In a small plating cup, electrolyte flows down past a fine tool and leaves through one port in the side, near the floor. Left alone, it would drift toward that port and plate the tool unevenly. A loose piece is wanted that evens out the flow and carries the anode. Five a year.

Heights are from the cup's base.
- The cup's bore is 28 mm down to a ledge at 44.5, then 23 mm down to the floor at 37. The port is at 39.5, with a 1.6 mm passage.
- The anode is a ring of 6 mm nickel beads, centred 10.95 mm from the axis, with the beads' middles at 50.5.
- The tool's tip comes down on the axis to 50.5.
- It must lift out for cleaning, and resist a nickel bath.

The flow should leave evenly all round the tool, so the piece is a disc with a ring of six equal holes, and the space below it collects the liquid for the port. The 3.4 mm holes total 54 mm², about 27 times the port's passage, so they don't throttle the flow.

They sit on a 7 mm radius and end 8.7 mm from the axis. The beads rest at 10.95 mm, on solid material. The centre stays closed, 3 mm below the tool's tip.

Acrylic doesn't conduct and withstands the nickel bath. The disc is laser-cut from 3 mm sheet, which sets the beads at their height: 44.5 + 3 + 3 = 50.5 mm. Its diameter of 27.6 mm leaves 0.2 mm all round, so it lifts out freely yet still covers the ledge by 2.3 mm.

The model, in CadQuery:

```python
"""Partition. It lies under the anode, and evens out the flow to the cell's return.
Z runs up from its underside, which lies 44.5 above the cup's base."""

import cadquery as cq

CUP_BORE = 28
CUP_PLAY = 0.2
PARTITION_T, PARTITION_HOLE, PARTITION_HOLE_R = 3, 3.4, 7


result = (
    cq.Workplane("XY")
    .circle(CUP_BORE / 2 - CUP_PLAY)
    .polarArray(PARTITION_HOLE_R, 0, 360, 6)
    .circle(PARTITION_HOLE / 2)
    .extrude(PARTITION_T)
)
```
